- Last gear of a small robot's drive; turns the output shaft at 433 rpm, either way.
- Datum: the inner end of its seat on the shaft, outward positive, in mm.
- Driven by a 10-tooth acetal pinion: module 0.4, 20° pressure angle, profile shift +0.35, centre distance 7.6. The pinion's teeth run from −0.8 to 2.5.
- Shaft seat: 2.96 diameter, knurled, 2.5 long, with a flat 0.45 deep.
- Neighbours: a turning gear ends at −0.8; a fixed bush starts at 2.7. The case leaves a pocket 12.7 across.
- Peak torque 48 mN·m. Greased, closed case, indoors.
- 200,000 a year, two in each robot.

The centre distance sets the teeth: 2 × 7.6 / 0.4 = 38, less the pinion's 10, leaves 28. A shift of −0.35 cancels the pinion's and keeps the standard distance. The tip circle is then 11.7 mm, inside the pocket.

At 48 mN·m the teeth carry 48 / 5.6 = 8.6 N. The gear is 2.5 mm wide, the full length of the seat, and still keeps 0.8 mm from the turning gear and 0.2 mm from the bush.

A nylon tooth cracks first at its root, and a sharp corner there would be the notch that starts the crack. So each corner has a radius of 0.15 mm. The gap is 0.53 mm wide at the root, which leaves room for two, and the pinion's tips still clear the root by 0.1 mm.

It is moulded in PA6, since nylon against the acetal pinion wears less than acetal on acetal.

The D-shaped bore is 0.06 mm under the seat. The flat carries the torque, and the press fit on the knurl holds the gear along the shaft. A chamfer at one end leads the shaft in. Three gates, evenly spaced, fill the web alike and help the gear stay round; they lie in wells 0.3 mm deep, so no stub stands proud.

The model, in FreeCAD:

```python
"""Output gear."""

import math
import FreeCAD as App
import Part
from FreeCAD import Vector

MODULE, PRESSURE_ANGLE, SHIFT, BACKLASH = 0.4, 20, 0.35, 0.07
PINION_TEETH = 10
OUTPUT_TEETH = 28
OUTPUT_W = 2.5
ROOT_RADIUS = 0.15  # in the corners between the teeth, where nylon would crack first
GATE_R, GATE_WELL_D, GATE_WELL_DEPTH = 3.2, 1.8, 0.3  # three pin gates in the web, sunk below its face
SHAFT_D = 3
FLAT_DEPTH = 0.45
RUNNING_PLAY = 0.04
PRESS = 0.06
LEAD_IN = 0.3
GEAR_SEAT_D = SHAFT_D - RUNNING_PLAY
Z = Vector(0, 0, 1)


def polar(distance, bearing):
    return Vector(distance * math.cos(math.radians(bearing)), distance * math.sin(math.radians(bearing)), 0)


def tip_radius(teeth):
    return MODULE * (teeth / 2 + 1 + (SHIFT if teeth == PINION_TEETH else -SHIFT))


def root_radius(teeth):
    return tip_radius(teeth) - 2.25 * MODULE


GATES = [polar(GATE_R, bearing) for bearing in (60, 180, 300)]
ORIGIN = [Vector(0, 0, 0)]


def pocket(spots, d, mouth, floor, draft):
    """Round pockets along Z: d across at the floor, wider toward the mouth."""
    depth = abs(floor - mouth)
    wide = d / 2 + depth * math.tan(math.radians(draft))
    way = Z if floor > mouth else -Z
    return [Part.makeCone(wide, d / 2, depth, spot + Z * mouth, way) for spot in spots]


def lead_in(spots, d, mouth, way):
    """Chamfers the mouths of holes that run along Z (1) or against it (-1)."""
    return pocket(spots, d - 0.2, mouth, mouth + way * (LEAD_IN + 0.1), 45)


def gear_outline(teeth):
    """Involute teeth, the first on the x axis. Pinions are shifted out and wheels in by as much."""
    shift, alpha = SHIFT if teeth == PINION_TEETH else -SHIFT, math.radians(PRESSURE_ANGLE)
    pitch, tip = MODULE * teeth / 2, tip_radius(teeth)
    base, root = pitch * math.cos(alpha), root_radius(teeth)

    def involute(r):
        a = math.acos(min(base / r, 1))
        return math.tan(a) - a

    def half(r):
        thickness = MODULE * (math.pi / 2 + 2 * shift * math.tan(alpha)) - BACKLASH / 2
        return math.degrees(thickness / (2 * pitch) + involute(pitch) - involute(r))

    def at(r, side, tooth):
        return polar(r, tooth * 360 / teeth + side * half(r))

    start, edges = max(base, root), []
    for k in range(teeth):
        if root < base:
            edges.append(Part.makeLine(at(root, -1, k), at(start, -1, k)))
        edges.append(Part.Arc(at(start, -1, k), at((start + tip) / 2, -1, k), at(tip, -1, k)).toShape())
        edges.append(Part.makeLine(at(tip, -1, k), at(tip, 1, k)))
        edges.append(Part.Arc(at(tip, 1, k), at((start + tip) / 2, 1, k), at(start, 1, k)).toShape())
        if root < base:
            edges.append(Part.makeLine(at(start, 1, k), at(root, 1, k)))
        edges.append(Part.makeLine(at(root, 1, k), at(root, -1, k + 1)))
    return Part.Face(Part.Wire(edges))


def d_bore(seat_d):
    r = (seat_d - PRESS) / 2
    flat = Part.makeBox(4, 4, OUTPUT_W, Vector(r - FLAT_DEPTH, -2, 0))
    return Part.makeCylinder(r, OUTPUT_W).cut(flat)


gear = gear_outline(OUTPUT_TEETH).extrude(Z * OUTPUT_W)

# the innermost upright edges are the root corners
corners = [
    e for e in gear.Edges
    if e.BoundBox.ZLength > OUTPUT_W / 2
    and math.hypot(e.CenterOfMass.x, e.CenterOfMass.y) < root_radius(OUTPUT_TEETH) + 0.01
]
gear = gear.makeFillet(ROOT_RADIUS, corners)

gear = gear.cut(d_bore(GEAR_SEAT_D))
for tool in lead_in(ORIGIN, GEAR_SEAT_D - PRESS, OUTPUT_W, -1):
    gear = gear.cut(tool)
for tool in pocket(GATES, GATE_WELL_D, 0, GATE_WELL_DEPTH, 10):
    gear = gear.cut(tool)

result = gear
Part.show(result)
```
